The robot's head has a round hole 117.6 mm across on each side, closed by a round black cap that reads as an ear. Take the hole's axis as datum, at the outer face of a 3 mm metal flange inside the head.

The flange has two 4.5 mm holes, 15 mm either side of the axis, reached only from inside. The head's outer skin lies between about 8 and 19 mm outside the flange's face round the hole. The cap has to stand visibly proud of it everywhere and show no screws.

The cap must not touch the head's shells, which are fitted later, from front and rear. Children will pull at it. Forward or backward, the neck slips at 3 N m, which comes to about 23 N at the cap. Nothing slips in a pull straight outward, so allow 50 N there. Two per robot makes 1000 a year.

With no screws allowed outside, the cap is a cup with its fixings moulded inside. I choose black ABS, injection moulded with a 2.5 mm wall, so scratches show the same colour.

The cup is 116 mm across, which leaves 0.8 mm all round to the hole. The shells can close round it from both sides without rubbing. It is 33 mm deep, so its face stands 14 mm outside the skin where that is highest round the hole. A 10 mm radius round the face gives fingers no edge to hook on. The side has 1.5 degrees of draft.

Two bosses, 8.5 mm across and 30 apart, reach from the face back to the flange and take M4 brass inserts. They are cored to within 2.5 mm of the outer surface, the same as the wall, which limits sink marks on the face. A pull of 50 N straight outward puts 25 N on each M4 insert, which is little.

The model, in CadQuery:

```python
"""Ear cap."""

import math
import cadquery as cq

SIDES = (1, -1)  # the two bosses, either side of the axis along x; z points out of the head
MOULD_WALL = 2.5
EAR_D = 116
EAR_X0 = 100
EAR_X1 = 133
EAR_SCREWS = 30


def tan(degrees):
    return math.tan(math.radians(degrees))


def pin(at, d, length, draft=1):
    """A moulded boss, or with negative draft a cored hole, d across where it starts."""
    return cq.Workplane(obj=cq.Solid.makeCone(d / 2, d / 2 + length * tan(draft), length, cq.Vector(*at)))


def insert_hole(at, screw, depth):
    """The seat of a heat-set insert, cored on down its boss."""
    seat = 2 * screw - 1.5
    x, y, z = at
    return (
        cq.Workplane("XY", origin=at)
        .circle(screw / 2 + 0.5)
        .extrude(seat)
        .union(pin((x, y, z + seat), screw + 1, depth - seat, -1))
    )


def cup_form(d, depth, edge, wall):
    return pin((0, 0, 0), d - 2 * wall, depth - wall, -1.5).faces(">Z").edges().fillet(edge - wall)


def make_ear_cap():
    depth = EAR_X1 - EAR_X0
    cap = cup_form(EAR_D, depth, 10, 0).cut(cup_form(EAR_D, depth, 10, MOULD_WALL))
    for s in SIDES:
        at = (s * EAR_SCREWS / 2, 0, 0)
        cap = cap.union(pin(at, 8.5, depth - 1)).cut(insert_hole(at, 4, depth - MOULD_WALL))
    return cap


result = make_ear_cap()
```
